- Two short ducts join a coolant header to a reservoir behind it: the lower passes liquid, the upper lets the header's air rise out.
- Header: stainless square tube with a 3 mm wall. Its flat rear face is 42 mm high between the corner radii.
- Reservoir: flat stainless front plate, 6 mm thick, parallel to the header and 42 mm behind it.
- Duct centres: 10 and 33.5 mm above the lower end of the header's flat. The upper one should open as high as the flat allows.
- Up to 3 bar, 20 to 55 °C, 25% propylene glycol. Flow is only expansion and bubbles.
- Must stay tight for the unit's life, without maintenance.
- 2,000 a year.

Both neighbours are stainless and the joint must never need care, so each duct is a piece of 304 tube, sawn square and TIG-welded at both ends.

The centres are 23.5 mm apart. A 16 mm tube leaves 7.5 mm between the two for the weld beads, and the upper one stays 0.5 mm inside the flat. Its 13 mm bore is ample for bubbles and slow expansion.

Pressure asks almost nothing: 0.3 × 8 / 1.5 = 1.6 MPa in the 1.5 mm wall. That thickness is there for welding to the much heavier plate.

The length is 51 mm: 42 mm of gap plus both walls. The ends then lie flush inside header and reservoir, and no projecting rim holds back air.

The part in CadQuery (millimetres):

```python
"""Tank neck."""

import cadquery as cq

DEPTH = 820
T = 1.5
BACK = DEPTH - T
PIPE_WALL = 1.5
BOX = 50
BOX_WALL = 3
HEADER_Y = 357
HEADER_BACK = HEADER_Y + BOX / 2 - BOX_WALL
TANK_PLATE_T = 6
TANK_Y = (430, BACK - TANK_PLATE_T - 3)
NECK_D = 16

NECK_L = TANK_Y[0] - HEADER_BACK
d = NECK_D
wall = PIPE_WALL
length = NECK_L

result = cq.Workplane("XY").circle(d / 2).circle(d / 2 - wall).extrude(length)
```
